- Protects an 8 mm floating cable from sharp bends where it enters a pool cleaner from above.
- Datum: centre line x, y rearward, z up from the pool floor.
- The cable comes down at x −136.6, y −198, leaning 8 degrees rearward at the top. Near z 122 it turns rearward, toward a clamp at x −122, y −139, z 105.
- A side wall has its inner face at x −138.2, with two 2.7 mm holes at y −181, z 129 and y −163, z 137. The wall ends at y −186.5 in front and z 142.5 on top, with a 4 mm round between.
- The front panel leaves room outward from x −124; a wheel guard ends at x −158.5.
- The handle's frame arches over the sleeve. The arch spans x −148 to −125 at its top, z 196.
- The cable arrives with a 21 mm plug moulded on.
- Its pull is taken elsewhere. Here it swings in every direction as the cleaner turns.
- Sun, chlorine, salt; 40,000 pieces yearly.

The plug settles the form: it can't pass an 8 mm bore, so the sleeve must open sideways. A slit 1.5 mm wide runs up its outer side, and the cable is pressed in through it. That needs a rubbery material, and TPU can be injection moulded.

The tube is 19 mm across and stands 63 mm above the cable's bend. It passes ahead of the side wall and leans back over its top; the wall's front edge presses up to 0.3 mm into the rubber, which gives way. Its bore is 8.2 mm at the foot, where it holds the cable straight, and flares to about 14 mm at the mouth. That flare opens only about 3 degrees a side, and a cable pulled further aside bends over the mouth's inner edge. A square edge would dig into its jacket, so this one has a 2 mm round, for which the 2.3 mm wall has room. The round spares the jacket but doesn't widen the bend; that is left to the tube, which must give. Five cross slots, 3 mm high and at different heights, let its upper part bend with the cable. At a slot that cuts in from front or rear, the tube keeps about a fifth of its stiffness forward and back, but two thirds sideways. The cable swings sideways too, so only three slots are cut that way. The one at 37 mm above the bend cuts in from the inner side and the one at 43 mm from the outer, and there the tube keeps about a fifth sideways.

The foot is open toward the rear, under a shoe that covers the turn. A tab 4 mm thick lies on the side wall and takes two 3.5 mm screws.

The part in OpenSCAD (millimetres):

```openscad
// Cable sleeve. Slotted bend guard, with a shoe over the cable's bend and a tab
// for two screws. The cable is pressed in through a slit down its outer side.
// The origin is at the foot of its bore, which lies at x -136.6, y -198, z 122
// in the cleaner; z runs up the tube, which leans 8 degrees rearward there.

$fn = 96;
eps = 1;

SMALL_CLEAR = 3.8;
CABLE_D = 8;
SLEEVE_AT = [-136.6, -198, 122];
SLEEVE_LEAN = 8;
SLEEVE_HEIGHT = 63;
SLEEVE_SCREWS = [[-181, 129], [-163, 137]];  // (y, z) in the cleaner
SLEEVE_TAB = [-1.5, 2.5];
SLEEVE_SLIT = [1.2, 2.7];
SLEEVE_BORE = [
    [CABLE_D / 2 + 0.1, -15], [CABLE_D / 2 + 0.1, 14], [5, 18], [5.3, 29],
    [5.6, 37], [5.9, 43], [6.3, 51]
];  // (r, z): it flares toward its mouth
MOUTH_FLARE = atan((7 - 6.3) / (SLEEVE_HEIGHT + 1 - 51));
MOUTH_FILLET = 2;

// A (y, z) place in the cleaner, seen from the leaning sleeve.
function in_sleeve(at) =
    let (y = at[0] - SLEEVE_AT[1], z = at[1] - SLEEVE_AT[2])
    [y * cos(SLEEVE_LEAN) - z * sin(SLEEVE_LEAN),
     y * sin(SLEEVE_LEAN) + z * cos(SLEEVE_LEAN)];

// A convex, counterclockwise outline; a third number is a corner's radius.
function rounded(points, steps = 24) =
    let (n = len(points))
    [for (i = [0 : n - 1])
        let (
            before = points[(i + n - 1) % n],
            here = points[i],
            after = points[(i + 1) % n],
            r = len(here) > 2 ? here[2] : 0,
            start = atan2(here[1] - before[1], here[0] - before[0]) - 90,
            end = atan2(after[1] - here[1], after[0] - here[0]) - 90,
            turn = (end - start + 360) % 360,
            middle = start + turn / 2,
            centre = [here[0], here[1]]
                - r / cos(turn / 2) * [cos(middle), sin(middle)]
        )
        for (k = [0 : r > 0 ? steps : 0])
            let (a = start + turn * k / steps)
            centre + r * [cos(a), sin(a)]
    ];

// A (y, z) sketch extruded along x.
module along_x(start, end) {
    translate([start, 0, 0])
        rotate([90, 0, 90])
            linear_extrude(height = end - start)
                children();
}

near = in_sleeve(SLEEVE_SCREWS[0]);
far = in_sleeve(SLEEVE_SCREWS[1]);

module body() {
    rotate_extrude()
        polygon([[0, -14], [6, -14], [9.5, -2], [9.5, 40],
                 [9.2, SLEEVE_HEIGHT], [0, SLEEVE_HEIGHT]]);
}

module tab() {
    along_x(SLEEVE_TAB[0], SLEEVE_TAB[1])
        polygon(rounded([
            [6, 9.5],
            [near[0] - 2, near[1] - 6.5, 3],
            [far[0] + 7, far[1] - 5, 4],
            [far[0] + 5, far[1] + 6, 4],
            [6, 26]
        ]));
}

// The bore, with the rounding of the mouth's inner edge.
module bore() {
    mouth_r = 6.3 + (SLEEVE_HEIGHT - 51) * tan(MOUTH_FLARE);
    lip_r = mouth_r + MOUTH_FILLET * tan(45 - MOUTH_FLARE / 2);
    steps = 24;
    lip = [for (k = [0 : steps])
        let (a = 180 - MOUTH_FLARE - (90 - MOUTH_FLARE) * k / steps)
        [lip_r + MOUTH_FILLET * cos(a),
         SLEEVE_HEIGHT - MOUTH_FILLET + MOUTH_FILLET * sin(a)]];
    rotate_extrude()
        polygon(concat(
            [[0, -15]],
            SLEEVE_BORE,
            lip,
            [[lip_r, SLEEVE_HEIGHT + eps], [0, SLEEVE_HEIGHT + eps]]
        ));
}

difference() {
    union() {
        body();
        tab();
    }
    bore();

    // the shoe's open side
    along_x(-12, 12)
        polygon([[-4.5, -15], [12, -15], [12, 1], [9, 9], [3, 9], [-1, 2]]);

    // the slit that the cable is pressed through
    translate([-12, SLEEVE_SLIT[0], 2])
        cube([12, SLEEVE_SLIT[1] - SLEEVE_SLIT[0], SLEEVE_HEIGHT + eps - 2]);

    // cross slots (z, direction): they cut in from front, rear and both sides, so that the tube bends every way
    for (slot = [[13, -90], [29, -90], [37, 0], [43, 180], [51, 90]])
        rotate([0, 0, slot[1]])
            translate([2.2, -12, slot[0]])
                cube([12 - 2.2, 24, 3]);

    // screw holes
    for (at = [near, far])
        along_x(-3, 3)
            translate(at)
                circle(d = SMALL_CLEAR);
}
```
